Two ball bearings sit 23 mm apart on the axle of a robot's drive wheel, their outer rings held by a fixed shoulder of that length with a 65 mm bore. During assembly the axle, 35.01 mm in diameter, is pressed through both inner rings with up to 10 kN, and that force must pass from one inner ring to the other without going through the balls. The inner rings' flat faces reach from 37 to 46.8 mm diameter, and the seals beyond them must not be touched. The part turns with the axle; 600 are needed a year.

A plain sleeve between the inner rings does the job. Its length is 23 mm, the same as the shoulder between the outer rings, so pressing doesn't push the balls to one side.

The bore is 35.2 mm. It slides over the axle with about 0.2 mm to spare, and only the bearings are a press fit. The outside is 44 mm, which stays inside the 46.8 mm faces of the inner rings and clear of both seals and the fixed shoulder.

All edges have 0.5 mm chamfers, so the axle finds its way in. Sleeve and bearing touch from 37 to 43 mm, on 377 mm². The 10 kN press force gives 10,000 / 377 = 27 MPa there, little for C45. The sleeve is turned from bar and blackened.

The part in CadQuery (millimetres):

```python
"""Bearing spacer. Between the inner rings, as long as the fixed shoulder between the outer rings: the axle is pressed in through rings and spacer, not through the balls."""

import cadquery as cq

LEAD_IN = 0.5
BEARING_6207 = (35, 72, 17)
BEARING_AT = (10, 50)


d, length = BEARING_6207[0], BEARING_AT[1] - BEARING_AT[0] - BEARING_6207[2]
spacer = (
    cq.Workplane("XY")
    .circle((d + 9) / 2)
    .circle((d + 0.2) / 2)
    .extrude(length)
    .edges("%CIRCLE")
    .chamfer(LEAD_IN)
)

result = spacer
```
